This post ties off the stainless rope that works the elbow of a haptic arm. The rope is 0.8 mm thick and pulls with up to 107 N. It takes two and a half turns round the post, and its tail goes to a 16 N spring; count on a friction of 0.15. The post stands square on the flat face of a moulded plastic drum, in a 5 mm hole that runs 8 mm deep from that face. As the drum turns, the post sweeps past a reflective optical sensor whose face lies 6 mm from the drum's face. The sensor must react only to a bright foil elsewhere on the drum. The post also passes over two encoder readers, whose tops lie 4.5 mm from the drum's face. Rope of this make should not be bent round less than 8 mm. The yearly need is 1,000.

Two and a half turns at 0.15 multiply 16 N by 10.5, to 169 N, so the rope holds at 107 N. The barrel is 8 mm across, ten rope thicknesses, as the rope asks.

The post is turned from 303 stainless. Its shank is knurled to 5.1 mm for a press fit in the hole and is 7 mm long. The step up to the barrel lands on the drum's face and sets the height.

The turns need about 2.9 mm, and the barrel gives 3.4 mm. A 10.4 mm head, 0.5 mm thick, overhangs by 1.2 mm, so a slack turn can't climb over it. In all the post stands 3.9 mm proud and clears the encoder readers by 0.6 mm and the sensor by 2.1 mm. At that distance bright steel could trip it, so the post is blackened. It is left dry, because oil would lower the friction that holds the rope.

The part in build123d (millimetres):

```python
"""Rod post. Its barrel is ten ropes across, and stops on the drum's face.

Z runs from the shank's inner end out of the drum, whose face lies at Z = 7."""

from build123d import *

POST_HEAD_T = 0.5
KNURL_GRIP = 0.1
ROD_POST_D, ROD_POST_PROUD, ROD_POST_HEAD, ROD_POST_HOLE, ROD_POST_SEAT = 8, 3.9, 10.4, 5, 7  # it stands on the drum's back face


class Via(tuple):
    """A point of an outline that an arc runs through."""


def outline(*points):
    """A face through corners (x, y), rounded corners (x, y, radius) and arcs through Via points."""
    ring = [*points, points[0]]
    with BuildSketch() as sketch:
        with BuildLine():
            for k, (a, b) in enumerate(zip(ring, ring[1:])):
                if isinstance(b, Via):
                    ThreePointArc(a[:2], tuple(b), ring[k + 2][:2])
                elif not isinstance(a, Via):
                    Line(a[:2], b[:2])
        make_face()
        for x, y, radius in (p for p in points if len(p) == 3):
            fillet(sketch.vertices().sort_by_distance((x, y, 0))[0], radius)
    face = sketch.face()
    return face if face.normal_at().Z > 0 else -face


def turned(*points, about=Axis.Z, seam=200):
    """An outline of (radius, height) revolved."""
    lay = Plane.XZ if about == Axis.Z else Plane.XY if about == Axis.Y else Plane.YX
    return Solid.revolve(lay.location * outline(*points), 360, about).rotate(about, seam)


def solid_shaft(profile):
    return turned((0, profile[0][1]), *profile, (0, profile[-1][1]))


ROD_POST_SHANK, ROD_POST_L = ROD_POST_HOLE + KNURL_GRIP, ROD_POST_SEAT + ROD_POST_PROUD
ROD_POST_PROFILE = [(ROD_POST_SHANK / 2 - 0.3, 0), (ROD_POST_SHANK / 2, 0.3), (ROD_POST_SHANK / 2, ROD_POST_SEAT), (ROD_POST_D / 2, ROD_POST_SEAT),
                    (ROD_POST_D / 2, ROD_POST_L - POST_HEAD_T), (ROD_POST_HEAD / 2, ROD_POST_L - POST_HEAD_T), (ROD_POST_HEAD / 2, ROD_POST_L)]

with BuildPart() as pin:
    add(solid_shaft(ROD_POST_PROFILE))

result = pin.part
```
